This pipe takes helium coming back from the cold head out of a check valve and down into the manifold.

Measure from the floor of the manifold's socket, which is 12.8 mm across, 10 mm deep and opens upward. The check valve lies level, 329 mm higher and toward the front. Its socket takes a 12.7 mm pipe 8 mm deep, opens rearward, and has its floor 90 mm in front of the datum, in the same upright plane. A 3.18 mm gauge pipe rises 15 mm behind the manifold's socket to the check valve's height and must not be touched.

The manifold is bolted to the base, and the check valve's front end is held by a clamped pipe, so neither end travels. The valve weighs 66 g. Gas flows at 1.3 L/s and 70 psig; design for 26.4 bar. Keep the inside free of oil and scale. 300 are needed each year.

The two sockets lie in one plane at right angles, so a single 90° bend joins them. Neither end travels, and a loop would only add length and weight.

It is bent from annealed, degreased refrigeration tube, 12.7 x 0.9 mm, which fits both sockets with room for braze. Gas moves through its 93 mm² at 1.3 L/s / 93 mm² = 14 m/s. At 26.4 bar the wall sees 2.64 × 10.9 / (2 × 0.9) = 16 MPa.

The bend has a radius of 26 mm. That leaves 64 mm of straight tube toward the check valve and 303 mm down to the manifold, so both ends enter their sockets well clear of the curve. The upright leg stands directly over its socket, with 7 mm between it and the gauge pipe behind.

The long leg drops into the manifold from above, and the check valve is then pushed on from the front. Both joints can be brazed on the bench, with nitrogen trickling in at the check valve's front end so that no scale forms inside.

The model, in build123d:

```python
"""Return line.

The tube's origin is the floor of the check valve's socket, 90 mm in front of the floor of the manifold's socket and 329 mm above it.
y points to the rear and z up.
"""

import math
from build123d import *

UP = (0, 0, 1)
REAR = (0, 1, 0)
RIGHT = (1, 0, 0)
SKIN_Z = 100  # the cabinet's lower edge, over the floor
SHEET = 1.5
BASE_T = 2.5
BASE_Z = SKIN_Z + SHEET
DECK = BASE_Z + BASE_T
ROW_Z = 516
RETURN_X = 143
HALF_INCH, THREE_EIGHTHS, QUARTER, CAPILLARY = (12.7, 0.9, 26), (9.53, 0.8, 20), (6.35, 0.8, 13), (3.18, 0.7, 10)
SOCKET = 10
SHORT_SOCKET = 8
MANIFOLD_Y = 366
MANIFOLD_H = 38
STAND_H = 55
MANIFOLD_Z = DECK + STAND_H
HIGH_X = -19
PORTS = {
    "return": (0, -34, HALF_INCH), "low gauge": (0, -19, CAPILLARY), "charge": (0, -4, QUARTER), "tank": (0, 32, HALF_INCH),
    "high gauge": (HIGH_X, -38, CAPILLARY), "separator": (HIGH_X, 22, THREE_EIGHTHS), "adsorber": (HIGH_X, 52, HALF_INCH),
}
CHECK_VALVE_Y = 160
CHECK_VALVE_L = 90


def at(x, y, z, axis=UP, across=None):
    """A place whose z points along axis and whose x points along across."""
    return Location(Plane((x, y, z), x_dir=across or (REAR if axis[0] else RIGHT), z_dir=axis))


def point(place, x=0, y=0, z=0):
    return tuple((place * Pos(x, y, z)).position)


CHECK_VALVE_AT = at(RETURN_X, CHECK_VALVE_Y, ROW_Z, REAR)  # it keeps gas from flowing back to the cold head
MANIFOLD_AT = Pos(RETURN_X, MANIFOLD_Y, MANIFOLD_Z)


def port(name):
    return point(MANIFOLD_AT, *PORTS[name][:2], MANIFOLD_H - SOCKET)


RETURN_ROUTE = [point(CHECK_VALVE_AT, z=CHECK_VALVE_L - SHORT_SOCKET), (*port("return")[:2], ROW_Z), port("return")]


def straights(corners, radius):
    """Start, end and direction of each straight run, where bends of this radius round the corners."""
    spots = [Vector(p) for p in corners]
    ways = [(b - a).normalized() for a, b in zip(spots, spots[1:])]
    cuts = [0, *(radius * math.tan(math.radians(a.get_angle(b)) / 2) for a, b in zip(ways, ways[1:])), 0]
    return [(a + way * start, b - way * end, way) for a, b, way, start, end in zip(spots, spots[1:], ways, cuts, cuts[1:])]


route = RETURN_ROUTE
size = HALF_INCH

d, wall, radius = size
runs = straights([Vector(p) - Vector(route[0]) for p in route], radius)
with BuildPart() as tube:
    with BuildLine() as path:
        Line(*runs[0][:2])
        for (_, before, way), (start, end, _) in zip(runs, runs[1:]):
            TangentArc(before, start, tangent=way)
            Line(start, end)
    with BuildSketch(Plane((0, 0, 0), z_dir=runs[0][2])):
        Circle(d / 2)
        Circle(d / 2 - wall, mode=Mode.SUBTRACT)
    sweep(path=path.wire())

result = tube.part
```
